- Closes the open bottom of a toy canister that a magnetic crane lifts by its top. It is never opened again.
- Heights run from the floor that the canister stands on.
- Canister: a round shell, 24 mm outside and 21 mm inside at its lower edge, which is at 3.5 mm. Inside it narrows slowly to 20.2 mm at 38.7 mm, then quickly to 10.4 mm at 43.5 mm.
- A steel disc, 10 mm across, 3 mm thick and 1.9 g, lies under the top with its lower face at 44.5 mm. This piece must keep it there for good, since the magnet reaches only a short way.
- Falls from a 0.75 m table, and is handled by children from three years.
- Light weight matters: the crane's magnet is weak.

A plain lid would close the shell but leave the disc held only by its fit at the top. I let the base reach up and carry it.

- Three ribs in a star rise from the floor to 44.45 mm, 0.05 mm under the disc. If a drop loosens the disc, it has nowhere to go. At 1,000 g its 1.9 g presses with 19 N on about 12 mm² of rib, or 1.6 MPa.
- The ribs taper from 1.9 mm to about 1.1 mm, which lets them out of a deep mould. They reach less than 4 mm from the axis at the top and so pass the shell's 10.4 mm throat.
- A star needs less plastic than a solid post and sinks less, as it has no thick core. Its ribs are still thicker at the root, at 1.9 mm, than the 1.5 mm floor, so a shallow sink will show in the middle of the underside. The canister stands on the flat round it.
- The cup is 24 mm across with a 1.5 mm floor and a large rounding at its foot. A spigot 2 mm high centres it in the shell.
- An energy director on the rim is welded to the shell ultrasonically, so both are ABS. A two-plate injection mould, parted at the rim, makes it.

CAD program (CadQuery, mm):

```python
"""Canister base. Closes the canister; its three ribs hold the steel disc up under the cap."""

import cadquery as cq

RIDGE_H, RIDGE_W = 0.35, 0.6  # energy director of each ultrasonic weld, drawn sunk in the face that it melts into
CAN_R = 12
CAN_H = 48.5
CAN_FOOT = 3.5
DISC_T = 3


def ridge(radius, height, way=1):
    """The corners of an energy director on a turned face, from the inside outward."""
    return [(radius - RIDGE_W / 2, height), (radius, height + way * RIDGE_H), (radius + RIDGE_W / 2, height)]


top = CAN_H - 1 - DISC_T - 0.05

profile = (
    cq.Sketch()
    .polygon([
        (0, 0),
        (CAN_R, 0),
        (CAN_R, CAN_FOOT),
        *ridge(CAN_R - 0.8, CAN_FOOT)[::-1],
        (CAN_R - 1.55, CAN_FOOT),
        (CAN_R - 1.6, CAN_FOOT + 2),
        (CAN_R - 2.6, CAN_FOOT + 2),
        (CAN_R - 2.7, 1.5),
        (0, 1.5),
        (0, 0),
    ])
    .vertices(cq.selectors.NearestToPointSelector((CAN_R, 0, 0)))
    .fillet(CAN_FOOT - 0.2)
    .reset()
    .vertices(cq.selectors.NearestToPointSelector((CAN_R - 2.7, 1.5, 0)))
    .fillet(1)
    .reset()
)
base = cq.Workplane("XZ").placeSketch(profile).revolve(360, (0, 0, 0), (0, 1, 0))

rib = (
    cq.Workplane("XY", origin=(0, 0, 1))
    .moveTo(3.8 / 2, 0)
    .rect(3.8 + 2 * 0.4, 1.9)
    .extrude(top - 1, taper=0.55)
)
for k in range(3):
    base = base.union(rib.rotate((0, 0, 0), (0, 0, 1), 120 * k))

result = base
```
